The fixed upper jaw of a billet tong is bolted to the front of its housing. The jaw gets hot, while the housing holds an air cylinder with rubber seals. This part fills the space between them.

- The housing's front face and the jaw's flange are parallel and 25 apart.
- Datum: the tong's axis, z up. The flange is 150 wide and runs from z = −70 to 118. The housing's front face is wider, and runs from z = −118 to only 98.
- Four M12 screws at 55 to each side and z = ±45 pass from the flange into the housing.
- Both neighbours have a window 56 wide and 116 high, centred at z = 12, which should stay open.
- Load: 1.2 kN m at each grip, lifting the jaw's tip.
- It should pass little heat and weigh little.
- 300 a year.

The part works in compression between two flat faces and should be a poor path for heat. A frame does the first, and helps a little with the second: solid where the screws clamp, open in the middle.

I cut it by laser from 25 mm stainless steel 304. Rolled plate is flat enough for this joint, so the thickness needs no machining. The outside repeats the jaw's flange, 150 × 188. The grip levers flange and frame against the housing's upper edge, at z = 98. Pivoting there, the two lower screws see only about 3.7 kN each. The top 20 of the frame stand above that edge and back nothing; ending it at z = 98 would save 0.6 kg.

The window is 80 × 126, larger than its neighbours' all round, so it never narrows the opening. It takes away over a third of the plate's face and nearly 2 kg. The neighbours are open there too, so the contact with the housing shrinks only by about a fifth. The sides stay 35 wide, with 8 mm between window and screw hole.

The steel is chosen for the heat. In S235 the frame would still be a good path: 14 700 mm² of contact, 25 thick, at 50 W/m K pass about 30 W for each degree between the faces. Stainless 304 costs more, but at 15 W/m K it passes only about 9 W, and weighs about the same.

The four holes are 13.5, so the screws pass freely and the jaw can be shifted a little before they are tightened. The frame is tumbled, and needs no paint.

The model, in build123d:

```python
"""Jaw spacer, of stainless steel 304 to pass little heat. The origin lies on the tong's axis, in the housing's front face; x points down, and z ahead to the jaw."""

from cmath import phase
from functools import cache
from build123d import *

class Sizes:
    def __init__(self, **sizes):
        self.__dict__.update(sizes)


CLEARANCE = {3: 3.4, 4: 4.5, 5: 5.5, 6: 6.6, 8: 9, 10: 11, 12: 13.5, 16: 17.5, 20: 22}
LEAD = 0.6                          # lead-in chamfer
JAW_FLANGE = Sizes(w=150, low=-70, high=118, t=(25, 20), corner=6, screw=12, screws=[(y, z) for y in (-55, 55) for z in (-45, 45)], windows=((80, 126), (56, 116)), middle=12)


def up(z):
    return Pos(0, 0, z)


def outline(corners, radius=0, plane=Plane.XY):
    """A sketch through corners, which are rounded by a radius: the one for all, or their own as a third number."""
    with BuildSketch(plane) as sketch:
        Polygon(*[corner[:2] for corner in corners], align=None)
        for x, y, r in ((*corner, radius)[:3] for corner in corners):
            if r:
                fillet(sketch.vertices().sort_by_distance((x, y))[0], r)
    return sketch.sketch


def stepped(start, outside, inside=(), lead=LEAD):
    """The corners (r, z) of a round piece from its steps (diameter, z where it ends), with a lead-in on each outside corner."""
    def side(steps):
        return [complex(d / 2, z) for (d, end), begin in zip(steps, [start] + [z for _, z in steps]) if end != begin for z in (begin, end)]
    loop, corners = side(list(outside)) + side(list(inside) or [(0, outside[-1][1])])[::-1], []
    for a, b, c in zip(loop[-1:] + loop, loop, loop[1:] + loop[:1]):
        size = min(lead, abs(b - a) / 3, abs(c - b) / 3) if b.real and phase((c - b) / (b - a)) > 0 else 0
        corners += [b + (a - b) / abs(a - b) * size, b + (c - b) / abs(c - b) * size] if size > 0.25 else [b]
    return [(p.real, p.imag) for p in corners]


def revolved(corners, radius=0):
    with BuildPart() as body:
        revolve(outline(corners, radius, Plane.XZ), Axis.Z)
    return body.part


def turned(start, outside, inside=(), lead=LEAD):
    return revolved(stepped(start, outside, inside, lead))


def cut(shape, *places):
    with Locations(*places or [Location()]):
        add(shape, mode=Mode.SUBTRACT)


@cache
def hole(d, depth):
    return turned(-depth, [(d, 0)], lead=0)


JAW_SCREWS = [Pos(-z, y) for y, z in JAW_FLANGE.screws]
t = JAW_FLANGE.t[0]
window = JAW_FLANGE.windows[0]
holes = hole(CLEARANCE[JAW_FLANGE.screw], JAW_FLANGE.t[0])

half = JAW_FLANGE.w / 2
with BuildPart() as plate:
    with BuildSketch():
        add(outline([(-JAW_FLANGE.high, -half), (-JAW_FLANGE.low, -half), (-JAW_FLANGE.low, half), (-JAW_FLANGE.high, half)], JAW_FLANGE.corner))
        with Locations((-JAW_FLANGE.middle, 0)):
            RectangleRounded(*window[::-1], 12, mode=Mode.SUBTRACT)
    extrude(amount=t)
    cut(holes, *[up(t) * at for at in JAW_SCREWS])

result = plate.part
```
